- Bar behind a power wheelchair's back, by which a helper pushes or steadies it. It also carries accessories.
- Datum: midway between the two back posts, on their centrelines. The posts are 25 mm square, at ±284 mm.
- The bar joins the posts' rear faces, 12.5 mm back.
- Two accessory sockets, 25 mm square, are welded to the front of the cross bar at ±140 mm, with their centres 113 mm back.
- A lock block, 20 mm long, stands on top of each side arm right behind its post and needs a flat seat.
- Load: 330 N, to push the dead chair with its rider over level turf.
- Gripped by hand, outdoors. 300 a year.

The sockets put the cross bar's centreline 138 mm behind the posts, which leaves 113 mm of clear depth for a hand.

I bend it from one length of 25 × 2 mm square S355 tube. Two bends leave no sharp corner to catch a hand, and only the two ends need welding. With the bar taken as free at its ends, 330 N in the middle gives 330 × 568 / 4 = 47 N m, or 38 MPa, so a thicker wall would only add weight.

The bends have a 75 mm radius. Each side arm then stays straight for 50 mm behind its post, enough for the 20 mm lock block, and the cross bar is straight out to ±209 mm, well past the sockets. The ends are cut square and butt on the posts.

The part in OpenSCAD (millimetres):

```openscad
// Push hoop.

$fn = 96;

SEAT_TUBE = [25, 2];
HALF = SEAT_TUBE[0] / 2;
SEAT_BEND = 75;
SEAT_X = 284;
PUSH_REACH = 138;

eps = 0.01;

module rounded_square(side, r) {
    offset(r = r, $fn = 48)
        square(side - 2 * r, center = true);
}

module tube_section(side, wall) {
    difference() {
        rounded_square(side, 1.5 * wall);
        rounded_square(side - 2 * wall, 0.5 * wall);
    }
}

module leg() {
    translate([SEAT_X, HALF, 0])
        rotate([-90, 0, 0])
            linear_extrude(height = PUSH_REACH - SEAT_BEND - HALF + eps)
                tube_section(SEAT_TUBE[0], SEAT_TUBE[1]);
}

module bend() {
    translate([SEAT_X - SEAT_BEND, PUSH_REACH - SEAT_BEND, 0])
        rotate_extrude(angle = 90, $fn = 192)
            translate([SEAT_BEND, 0])
                tube_section(SEAT_TUBE[0], SEAT_TUBE[1]);
}

module push_bar() {
    translate([0, PUSH_REACH, 0])
        rotate([90, 0, 90])
            linear_extrude(height = 2 * (SEAT_X - SEAT_BEND + eps), center = true)
                tube_section(SEAT_TUBE[0], SEAT_TUBE[1]);
}

union() {
    push_bar();
    for (side = [0, 1])
        mirror([side, 0, 0]) {
            leg();
            bend();
        }
}
```
